We need 2,000 a year of the block that closes the free end of a linear module and steadies its ball screw there. Datum: the frame's end face, depth measured outward, x from the middle, z up from the base plate (mm).

The screw's axis is at z 16. Two bearings, 13 outside, sit between depths 5 and 13, and must slide as the screw warms. The journal ends at depth 15. The frame has M3 threads at x ±21.8, z 16.5 and x ±19.5, z 4; the screw sets the block's position at assembly.

Two rubber stops plug into 4 mm holes at x ±10.5, z 11.3, with pegs 4 long. The carriage's screw heads, 4.7 wide and 1.4 high, arrive at x ±11.5, z 18.5. A cover support 10.5 deep stands on top at z 25, with M3 screws at x ±12, depth 5.25.

Together the stops bring up to 1,038 N; the screw brings no thrust.

Loads are low: 1,038 N on four M3 screws is 260 N each. Only the frame face, the top, the bearing seat and the holes need cutting. At 2,000 a year that favours a die casting in A380, painted.

The body is 10.5 deep, with a boss 26 wide standing out 10 more. The boss is closed by 3 mm of metal, so no dirt reaches the bearings from outside. Outer faces have 1.5° of draft and the cores 2.5°. Three cored pockets in the frame face thin the thick places.

The seat is bored to 13.02 and runs 15 deep. The bearings can slide 2 mm outward in it, and the hollow goes on to 17.5, clear of the journal's end. Screw holes of 3.5 give the block 0.25 mm of float for lining up. Reliefs for the carriage's screw heads let the rubber stops take the blow.

CAD program (build123d, mm):

```python
"""Floating block."""

import math
from build123d import *

M3 = 3
M3_CORE = 2.5
DRILL_POINT = 118
LEAD_IN = 0.3
AXIS_Z = 16  # the screw's height
END_SCREWS = [(side * x, z) for x, z in ((21.8, 16.5), (19.5, 4)) for side in (1, -1)]
CAP_SCREWS = [(side * 11.5, 18.5) for side in (1, -1)]
FLOATING_BEARING = (5, 13, 4, 7.6)
BLOCK_W, BLOCK_T, BLOCK_LOW, BLOCK_TOP, BLOCK_R = 49, 10.5, 0.5, 25, 3
BLOCK_CLEAR = 3.5  # the block floats on its screws, and is tightened where the ball screw has centred it
HEAD_RELIEF_D, HEAD_RELIEF = 6, 2  # takes the cap screws' heads, so that the buffers have their whole height to give
FLANGE_T, POCKET_RADII, POCKET_FLAT = 6, (5, 5, 4.5, 4.5), 0.5
NOSE_W, NOSE_L, NOSE_LOW, NOSE_PLAN_R, NOSE_EDGE_R = 26, 10, 6, 3.5, 2.5
CAST_DRAFT, CORE_DRAFT, CAST_STOCK = 1.5, 2.5, 0.4
PLATE_STOCK, NOSE_STOCK = 1.1, 0.8  # milled off the top
BLOCK_EDGE_R = 1.2
ROOT_R = 0.8
CORE_D, CORE_DEPTH, FLOATING_SEAT = 12.4, 17.5, 15
CORINGS, CORING_DEPTH = [(11.5, 17.4, 6.4, 4.8), (-11.5, 17.4, 6.4, 4.8), (0, 5.2, 15, 4.4)], 8.5  # x, z, width, height
FLOATING_PLAY, SEAT_LEAD = 0.02, 0.5
BUFFERS = [(side * 10.5, 11.3) for side in (1, -1)]
PEG_HOLE = 4
PEG_DRILL = 5
SUPPORT_SCREW_X = 12
SUPPORT_THREAD = 7.5
SUPPORT_DRILL = 9
LOW = (Align.CENTER, Align.CENTER, Align.MIN)
DOWN = (0, 0, -1)
FORE = (0, 1, 0)
AFT = (0, -1, 0)


def across(y):
    """The section plane at y: its own x and y are the module's x and z."""
    return Plane.XZ.offset(-y)


def at_y(y, spots):
    return [(x, y, z) for x, z in spots]


def point_length(d):
    return d / 2 / math.tan(math.radians(DRILL_POINT / 2))


def holes(mouths, way, *steps, lead=0.0, point=False):
    """Stepped holes from each mouth along way; steps are (diameter, depth), the widest first."""
    with Locations(*[Plane(origin=mouth, z_dir=way) for mouth in mouths]):
        for d, depth in steps:
            Cylinder(d / 2, depth, align=LOW, mode=Mode.SUBTRACT)
        if lead:
            Cone(steps[0][0] / 2 + lead, steps[0][0] / 2, lead, align=LOW, mode=Mode.SUBTRACT)
        if point:
            with Locations((0, 0, depth)):
                Cone(d / 2, 0, point_length(d), align=LOW, mode=Mode.SUBTRACT)


def cones(mouths, way, d, length, draft, mode):
    """Moulded pins, or the holes that pins leave: d at the mouth, and narrower along way."""
    with Locations(*[Plane(origin=mouth, z_dir=way) for mouth in mouths]):
        Cone(d / 2, d / 2 - length * math.tan(math.radians(draft)), length, align=LOW, mode=mode)


def screw_pockets():
    """Four pockets for the screw heads, open to the sides; the lower ones are open downward too."""
    with BuildSketch() as pockets:
        for (x, z), r in zip(END_SCREWS, POCKET_RADII):
            high = 2 * r if z > AXIS_Z else 4 * r
            with Locations((x + math.copysign(r, x), z + r - high / 2)):
                RectangleRounded(4 * r, high, r - POCKET_FLAT)
    return pockets.sketch


def casting_cores():
    """What the die's rear half leaves hollow: the bearing seat, the buffers' holes, three pockets and the reliefs for the cap screws' heads."""
    with BuildPart() as cores:
        cones([(0, CAST_STOCK, AXIS_Z)], AFT, CORE_D, CORE_DEPTH + CAST_STOCK, CORE_DRAFT, Mode.ADD)
        cones(at_y(CAST_STOCK, BUFFERS), AFT, PEG_HOLE - 0.2, CORING_DEPTH, CORE_DRAFT, Mode.ADD)
        with BuildSketch(across(CAST_STOCK)):
            for x, z, wide, high in CORINGS:
                with Locations((x, z)):
                    RectangleRounded(wide, high, 1.6)
        extrude(amount=CORING_DEPTH, taper=CORE_DRAFT)
        fillet([e for f in cores.faces().filter_by(Plane.XZ) if f.center().Y < 0 for e in f.edges()], ROOT_R)
        cones(at_y(CAST_STOCK, CAP_SCREWS), AFT, HEAD_RELIEF_D, HEAD_RELIEF + CAST_STOCK, CORE_DRAFT, Mode.ADD)
    return cores.part


def floating_casting():
    """The floating block as it leaves the die, which draws along -y from the rear face."""
    with BuildPart() as nose:
        with BuildSketch(across(BLOCK_EDGE_R - BLOCK_T)):
            with Locations((0, NOSE_LOW)):
                Rectangle(NOSE_W, BLOCK_TOP + NOSE_STOCK - NOSE_LOW, align=(Align.CENTER, Align.MIN))
        extrude(amount=NOSE_L + BLOCK_EDGE_R, taper=CAST_DRAFT)
        fillet(nose.edges().filter_by(Axis.Z).group_by(Axis.Y)[0], NOSE_PLAN_R)
        lids = [nose.faces().sort_by(Axis.Z)[k] for k in (0, -1)]
        fillet([e for lid in lids for e in lid.edges() if e.center().Y < -BLOCK_T - 1], NOSE_EDGE_R)
    with BuildPart() as pockets:
        extrude(across(-BLOCK_T) * screw_pockets(), amount=BLOCK_T - FLANGE_T, dir=FORE, taper=CORE_DRAFT)
        fillet([e for f in pockets.faces().group_by(Axis.Y)[-1] for e in f.edges()], ROOT_R)
    with BuildPart() as casting:
        with BuildSketch(across(CAST_STOCK)):
            with Locations((0, BLOCK_LOW)):
                RectangleRounded(BLOCK_W, BLOCK_TOP + PLATE_STOCK - BLOCK_LOW, BLOCK_R, align=(Align.CENTER, Align.MIN))
        extrude(amount=BLOCK_T + CAST_STOCK, taper=CAST_DRAFT)
        fillet(casting.faces().sort_by(Axis.Y)[0].edges(), BLOCK_EDGE_R)
        add(nose.part)
        root = [e for e in casting.edges(Select.NEW) if abs(e.center().Y + BLOCK_T) < 0.01 and e.center().Z < AXIS_Z + 1]
        fillet(root, ROOT_R)
        add(pockets.part, mode=Mode.SUBTRACT)
        add(casting_cores(), mode=Mode.SUBTRACT)
    return casting.part


def block_holes(way):
    """Holes for the block's own screws, the buffers and the cover support's screws; way leads from the frame's end into the block."""
    holes(at_y(0, END_SCREWS), way, (BLOCK_CLEAR, FLANGE_T))
    holes(at_y(0, BUFFERS), way, (PEG_HOLE, PEG_DRILL), lead=LEAD_IN, point=True)
    under_support = [(side * SUPPORT_SCREW_X, way[1] * BLOCK_T / 2, BLOCK_TOP) for side in (1, -1)]
    holes(under_support, DOWN, (M3, SUPPORT_THREAD), (M3_CORE, SUPPORT_DRILL), point=True)


with BuildPart() as block:
    add(floating_casting())
    split(bisect_by=Plane.XZ, keep=Keep.TOP)
    split(bisect_by=Plane.XY.offset(BLOCK_TOP), keep=Keep.BOTTOM)
    holes([(0, 0, AXIS_Z)], AFT, (FLOATING_BEARING[1] + FLOATING_PLAY, FLOATING_SEAT), lead=SEAT_LEAD)
    block_holes(AFT)

result = block.part
```
